- Upright that guides the dispensing head of a microplate dispenser through an 85 mm stroke.
- Datum: the foot's vertical face is y 0, its ledge z 0, its middle x 0; x runs rearward. The face is 42 mm wide and 30 high, with M4 threads at x ±15, z 7 and 23. The ledge is 4 deep.
- Ball rail, also on the plane y 0: 12 wide, from z 38.5 to 183.5, M3 holes every 25 from z 48.5. It must stand square.
- Its block, 45.4 long and 27 wide, runs with its centre from z 67 to 152 and must not overrun.
- The column itself shifts from x −9 to +1. A fixed optical fork must see it at 0 and be clear at −9. The fork's slot spans x −17 to −8, y 6.5 to 11.5, with its top at z −6; the deck is at z −13.
- The head can push up with 100 N at x −139.
- The cover leaves 200 mm of height. 300 a year, dry.

Rail and foot share the plane y 0, so the column is a flat bar of 6061-T6 with that face milled first. One cut then sets the rail square to the foot.

- **Section:** 40 x 10 mm, with the 40 along x, where the 13.9 Nm (100 N x 139 mm) bends it. Across the two upper 4.5 mm screw holes about 1,650 mm³ remain, or 8 N/mm² from that moment.
- **Rail:** three M3 threads hold it, and two 3 mm pins 125 mm apart give it an edge to lie against.
- **End stops:** holes for 4 mm pins at z 42.3 and 176.7 meet the block's ends exactly 85 mm of travel apart.
- **Blind holes:** the deepest goes 7.5 mm into the 10 mm bar.
- **Sensor flag:** a tongue 2 mm thick hangs 11.5 mm below the ledge. It has 1.5 mm on each side in the slot and 1.5 mm above the deck. A 5.5 mm radius joins it to the bar, as left by the cutter.

The model, in build123d:

```python
"""Lift column. The foot's vertical face, y 0 in the brief, is y 17.5 here; x and z are as in the brief."""

from build123d import *

UP = (0, 0, 1)
LEFT = (0, 1, 0)
RIGHT = (0, -1, 0)
CUT = Mode.SUBTRACT
PITCH = {2.5: 0.45, 3: 0.5, 4: 0.7, 6: 1, 8: 1.25}
CLEAR = {2.2: 2.5, 2.5: 2.9, 3: 3.4, 4: 4.5}
press = 0.02
deck = 15
rail_w = 12
rail_pitch = 25
short_block = 34.7
long_block = 45.4
block_h = 13
stop_d = 4
stop_sunk = 6
stop_side = 10.5
datum_d = 3
datum_sunk = 3.5
travel = 189
travel_x = 156
nest_at = (74.5, -94.5, 40)
lift, row, lift_x, row_y, lift_z = 85, (-9, 1), 217, 7, 180
lift_rail_z = 139
column_half, column_t, column_top = 20, 10, 213
column_screws = [(x, z) for x in (-15, 15) for z in (7, 23)]
arm_y = 8.5
arm_t = 3


def at(point, out=UP, across=None):
    """The place at a point whose z axis points out."""
    return Plane(origin=point, x_dir=across, z_dir=out).location


def on(place, points, rise=0):
    """The places at points of another place, raised along its z axis."""
    return [place * Pos(x, y, z + rise) for x, y, z in points]


FOOT = Pos(lift_x, row_y, deck + block_h)
column_y = arm_y + arm_t + block_h
TRAVEL_RAIL, TRAVEL_BLOCK = (at((travel_x, y, deck), UP, LEFT) for y in (0, nest_at[1]))
ROW_RAIL, ROW_BLOCK = (Pos(x, row_y, deck) for x in (lift_x + sum(row) / 2, lift_x))
LIFT_RAIL, LIFT_BLOCK = (at((lift_x, column_y, z), RIGHT, UP) for z in (lift_rail_z, lift_z))
RAIL_SCREWS = [on(rail, [(k * rail_pitch, 0, 0) for k in used]) for rail, used in
               ((TRAVEL_RAIL, (-5, -2, 0, 2, 5)), (ROW_RAIL, (-1, 1)), (LIFT_RAIL, (-2.5, -0.5, 2.5)))]
STOPS = [on(block, [(low - (length + stop_d) / 2, stop_side, 0), (high + (length + stop_d) / 2, stop_side, 0)]) for block, length, low, high in
         ((TRAVEL_BLOCK, short_block, 0, travel), (ROW_BLOCK, long_block, *row), (LIFT_BLOCK, long_block, -lift, 0))]
DATUMS = [[places[k] * Pos(Y=-(rail_w + datum_d) / 2) for k in (0, -1)] for places in RAIL_SCREWS]


def block(x, y, z, r=0, mode=Mode.ADD):
    """A box between two limits on each axis, its upright edges rounded."""
    box = Solid.make_box(x[1] - x[0], y[1] - y[0], z[1] - z[0], Plane((x[0], y[0], z[0])))
    add(box.fillet(r, box.edges().filter_by(Axis.Z)) if r else box, mode=mode)


def both(half):
    return -half, half


def holes(places, d, deep, home=Location()):
    """Holes that go in against each place's z axis; home is where the piece stands among those places."""
    add([Solid.make_cylinder(d / 2, deep, Plane(home.inverse() * p).offset(-deep)) for p in places], mode=CUT)


def tapped(places, d, deep, home=Location()):
    holes(places, d, deep, home)
    holes(places, d - PITCH[d], deep + 2 * PITCH[d], home)


def dowelled(places, d, deep, home=Location(), fit=-press):
    holes(places, d + fit, deep, home)
    holes(places, d - 0.2, deep + 1, home)


y = (column_y - row_y, column_y - row_y + column_t)
with BuildPart() as column:
    block(both(column_half), y, (0, column_top - deck - block_h))
    block((-column_half, 10 - column_half), (y[1] - 2, y[1]), (1.5 - block_h, 0))  # flag of the row sensor
    fillet(column.edges().filter_by(Axis.Y).sort_by_distance((10 - column_half, y[1], 0))[0], 5.5)
    holes([at((x, y[1], z), LEFT) for x, z in column_screws], CLEAR[4], column_t)
    tapped(RAIL_SCREWS[2], 3, 6.5, FOOT)
    dowelled(STOPS[2], stop_d, stop_sunk, FOOT)
    dowelled(DATUMS[2], datum_d, datum_sunk, FOOT)

result = column.part
```
